- The hub of a compass card's sealed float. It ties top to bottom, takes the jewel's screw cap and leaves a well for the fixed pivot post.
- Datum: underside of the float's top sheet; depths run down.
- Top sheet: 0.3 mm, 8.1 mm hole, flat to radius 8.4.
- Bottom sheet: upper face at depth 20.7, 0.5 mm thick, 16.1 mm hole, flat to radius 11.
- A magnet strip with the same hole lies under it, to depth 21.7, and must be centred.
- Cap: M8 x 0.75, reaching depth 5.2.
- Post: top at depth 7.7, radius 1.8, widening to 2.5 at depth 24.7. The float tilts 9 degrees about a point 4.8 above the datum.
- Airtight at 0.2 bar in distillate; non-magnetic.
- Every gram counts: the card's weight exceeds its lift by about 5 g.
- 300 a year.

Tilt sets the well. At the mouth, 26.5 mm below the tilting point, the post moves 4.2 mm off centre. With its own 2.4 mm radius it needs 6.6, and the bore is 7.2. Higher up, the bore tapers to the thread in a cone that clears the post's top.

The tube is 16 mm outside with a 0.8 mm wall. It passes through the bottom sheet and the magnet strip and centres both. A collar of 11 mm radius rests on the bottom sheet, and a 16 mm flange meets the top sheet. Both are 0.8 mm thick and give broad, airtight solder faces.

The thread is 6 mm long. Round it the outside is necked to radius 5.3, which saves π × (8² - 5.3²) × 5.2 mm³, or 5 g: as much as the whole load on the point.

All this is round work for a lathe, in free-cutting brass C360.

CAD program (OpenSCAD, mm):

```openscad
// Cone nut.

$fn = 96;

HUB_R = 8;
FLOAT_H = 21;
FLOAT_T = 0.3;
FLOAT_FLOOR_T = 0.5;
FLOAT_SEAT_R = 11;
CAP_M = 8;
CARRIER_T = 0.5;
CARRIER_Z = -FLOAT_H - FLOAT_FLOOR_T - CARRIER_T;
CONE_L = -CARRIER_Z - FLOAT_T;
CONE_THREAD_L = 6;
CONE_NECK_R = 5.3;
CONE_WALL = 0.8;

r = CAP_M / 2;
bore = HUB_R - CONE_WALL;
seat = FLOAT_T - FLOAT_H;

rotate_extrude()
    polygon([
        [r, 0], [r, -CONE_THREAD_L], [bore, -CONE_THREAD_L - 3], [bore, -CONE_L],
        [HUB_R, -CONE_L], [HUB_R, seat], [FLOAT_SEAT_R, seat],
        [FLOAT_SEAT_R, seat + CONE_WALL], [HUB_R, seat + CONE_WALL],
        [HUB_R, -CONE_THREAD_L], [CONE_NECK_R, -CONE_THREAD_L], [CONE_NECK_R, -CONE_WALL],
        [HUB_R, -CONE_WALL], [HUB_R, 0],
    ]);
```
